The lowest link of a watch chain joins the chain to the watch. It must let the watch swing forward and back but not twist.

Datum: the upper pin's axis, with the link hanging down.

- Above, it hangs on a 1.0 mm pin between two prongs 2.9 mm apart, and turns freely. The nearest metal between the prongs is 1.9 mm from the axis. The prongs themselves end 1.6 mm below the axis.
- Below, at 12 mm, a second pin carries the watch's lug, which is 2.3 mm wide. This pin is 7.5 mm long and 1.0 mm across, with a 1.15 mm knurl over 1.8 mm at one end. It must sit tight in this link, with its ends not standing out.
- The watch case begins 3 mm beyond the lower axis.
- Pull: 30 N.
- Width at most 9 mm. Visible, worn against clothing, splashed.
- 100,000 a year.

Tongue above, fork below: that shape lets the link turn on one pin and hold the other. It is die-cast in zinc as one piece, then drilled, tumbled and chromed, which suits a visible part with rounded faces at this volume. The die parts in the plane of the pins, and the bars have 3° of draft.

The tongue is 2.5 mm wide at its middle and about 2.3 mm at the pin, with a free 1.1 mm eye. Its rounded nose reaches 1.35 mm above the axis and clears the metal at 1.9 mm. Two side bars, 8.1 mm over their outsides, run down past the lug with about 0.3 mm a side. Their 1.05 mm holes let the shank through and are tight on the knurl. The bars end 1.5 mm below the lower pin, half the distance to the case.

A web 1.9 mm thick joins the three bars. Beside its eye the tongue keeps about 3.3 mm² of zinc, so 30 N gives under 10 MPa. Each side bar keeps as much at its hole and carries half the pull.

The part in CadQuery (millimetres):

```python
"""End link."""

import cadquery as cq

END_PITCH = 12
LINK_T, LINK_CROWN, LINK_NOSE, WEB_T = 2.9, 0.3, 1.05, 1.9
LINK_DRAFT, LINK_EDGE = 3, 0.4
TONGUE = (1.35, 6.25, (-0.85, -1.25), (0.85, 1.25))
END_BAR = (-2.05, 11.45, (1.3, 1.6), (3.55, 4.05))
FORK_HOLE, EYE_D = 1.05, 1.1  # the knurl bites in the fork and the shank runs in the eye


def cross_hole(y, d):
    """A hole across the whole piece, along x."""
    return cq.Workplane("YZ", origin=(-20, y, 0)).circle(d / 2).extrude(40)


def bar(top, length, inner, outer):
    """One pillow-shaped bar of a link: barrelled in plan, crowned along its length, round at its ends."""
    middle, bottom, end_t = top - length / 2, top - length, LINK_T / 2 - LINK_CROWN
    side = (
        cq.Sketch()
        .arc((top, end_t), (middle, LINK_T / 2), (bottom, end_t))
        .segment((bottom, end_t), (bottom, 0))
        .segment((bottom, 0), (top, 0))
        .segment((top, 0), (top, end_t))
        .assemble()
        .vertices(">Y")
        .fillet(LINK_NOSE)
    )
    return (
        cq.Workplane("XY")
        .moveTo(inner[0], top + 0.1)
        .threePointArc((inner[1], middle), (inner[0], bottom - 0.1))
        .lineTo(outer[0], bottom - 0.1)
        .threePointArc((outer[1], middle), (outer[0], top + 0.1))
        .close()
        .extrude(LINK_T / 2 + 0.1, taper=LINK_DRAFT)
        .intersect(cq.Workplane("YZ").placeSketch(side).extrude(5, both=True))
        .faces("%CONE")
        .edges()
        .filter(lambda e: e.Center().z > 0.01)
        .fillet(LINK_EDGE)
        .mirror("XY", union=True)
    )


def link_casting(side_bar):
    top, bottom = side_bar[0] - 0.1, TONGUE[0] - TONGUE[1] + 0.2
    # web that joins the three bars
    web = (
        cq.Workplane("YZ")
        .center((top + bottom) / 2, 0)
        .slot2D(top - bottom, WEB_T)
        .extrude(2.4, both=True)
    )
    return bar(*side_bar).mirror("YZ", union=True).union(bar(*TONGUE)).union(web)


side_bar = END_BAR
pitch = END_PITCH

result = (
    link_casting(side_bar)
    .cut(cross_hole(0, EYE_D))
    .cut(cross_hole(-pitch, FORK_HOLE))
)
```
